One plug joins a training glove's air hose and heater wires to its pump unit. You design the rear body, which the user holds. A separate nose is welded to its front.

Datum: the nose's front face, y toward the hose, x across. The nose's flange is 31 x 14 and ends at y = 10; a step on it, 28.1 x 11.1, reaches 1 mm further. The nose is hollow from y = 1.3, and has a hole there at x = -7.

Through that hole comes the pump unit's air spigot, 4 mm across at its tip and 4.1 mm at the seal, as far as y = 7. A 3.8 x 1 O-ring seals on it. The hose is 4 x 7 and tied on. Four heater wires, bundled to 2.2 mm, leave at x = 0.

Air: 0.65 bar to -0.5 bar. The plug pulls out at about 10 N. 20,000 a year.

Air should not depend on the weld between the two halves. One pipe therefore runs in a single piece from the O-ring to the hose barb, and the weld only has to hold 10 N.

The pipe is 7.7 mm across and stands 8.7 mm out of the body's front, to meet the nose's inner face. A recess in its end, 5.6 mm across, shuts the O-ring in. That leaves 0.75 mm round the spigot for a 1 mm cord, a squeeze of a quarter.

Outside, the body continues the flange's 31 x 14 for 22 mm, enough for finger and thumb. Its walls are 1.4 mm, and the open front takes the nose's step with 0.1 mm of play. The rear edge is rounded by 1.5 mm.

The hose barb is 7.5 mm long with a 5 mm crest, and a 2.3 mm hole beside it passes the wires. It is an ABS moulding, like a nose that it can be welded to; two slides form the barb.

The part in build123d (millimetres):

```python
"""Plug grip."""

import math
from build123d import *

RIB_DRAFT = 0.5
HOSE_BARB = (2.4, 4.5, 5)
BARB_L = 7.5
PORT_W = 31
PORT_H = 14
AIR_X = 7
SPIGOT_D = 4
GRIP_L = 22
GRIP_T = 1.4
NOSE_L = 8.5
GRIP_END = NOSE_L + 1.5 + GRIP_L
O_RING = (3.8, 1)  # a radial seal, squeezed about a quarter when the plug is on the spigot, which is 4.1 across there
WIRE_D = 2  # nominal: the bundle measures 2.2, and its hole 2.3


def across(y=0, x=0, z=0):
    """A sketch plane square to Y; extruding it goes toward +Y."""
    return Plane((x, y, z), x_dir=(1, 0, 0), z_dir=(0, 1, 0))


def cone(r0, r1, length, at=Plane.XY):
    return Solid.make_cone(r0, r1, length, at) if r0 != r1 else Solid.make_cylinder(r0, length, at)


def grown(r, length, at, draft=RIB_DRAFT):
    """A boss or a core pin of radius r at its free end, which widens by its draft."""
    return cone(r, r + length * math.tan(math.radians(draft)), length, at)


def barb(sizes, at, length=BARB_L):
    """A hose barb on a collar, from the plane at."""
    _, stem, crest = sizes
    outline = [(0, -0.5), (crest / 2 + 0.1, -0.5), (crest / 2 + 0.1, 0.5), (stem / 2, 0.5), (stem / 2, length - 3), (crest / 2, length - 3), (stem / 2, length), (0, length)]
    return at * Solid.revolve(Face(Wire.make_polygon([(r, 0, z) for r, z in outline])), 360, Axis.Z)


def bore(sizes, tip, side, length, x=0, more=0.0):
    """The drafted passage of a barb along Y: narrowest at its tip, from where it runs toward side."""
    return grown(sizes[0] / 2 + more, length, Plane((x, tip, 0), z_dir=(0, side, 0)), 0.6)


def grip_form(inset):
    with BuildPart() as form:
        with BuildSketch(across(NOSE_L + 1.5)):
            RectangleRounded(PORT_W - 2 * inset, PORT_H - 2 * inset, 3 - inset)
        extrude(amount=GRIP_L - inset, taper=0.6)
    return form.part


with BuildPart() as grip:
    add(grip_form(0))
    fillet(grip.faces().sort_by(Axis.Y)[-1].edges(), 1.5)
    add(grip_form(GRIP_T), mode=Mode.SUBTRACT)
    add(grown(3.85, GRIP_END - 2, across(1.3, -AIR_X)))  # the air pipe reaches to the nose's face, and shuts the O-ring in
    add(barb(HOSE_BARB, across(GRIP_END, -AIR_X)))
    add(cone(SPIGOT_D / 2 + 0.25, SPIGOT_D / 2, GRIP_END - 2.7, across(1.3, -AIR_X)), mode=Mode.SUBTRACT)
    add(cone(SPIGOT_D / 2 + 0.8 * O_RING[1], SPIGOT_D / 2 + 0.8 * O_RING[1], 1.3, across(1.3, -AIR_X)), mode=Mode.SUBTRACT)
    add(bore(HOSE_BARB, GRIP_END + BARB_L, -1, BARB_L + 3, -AIR_X), mode=Mode.SUBTRACT)
    add(cone(WIRE_D / 2 + 0.15, WIRE_D / 2 + 0.15, 4, across(GRIP_END - 2)), mode=Mode.SUBTRACT)

result = grip.part
```
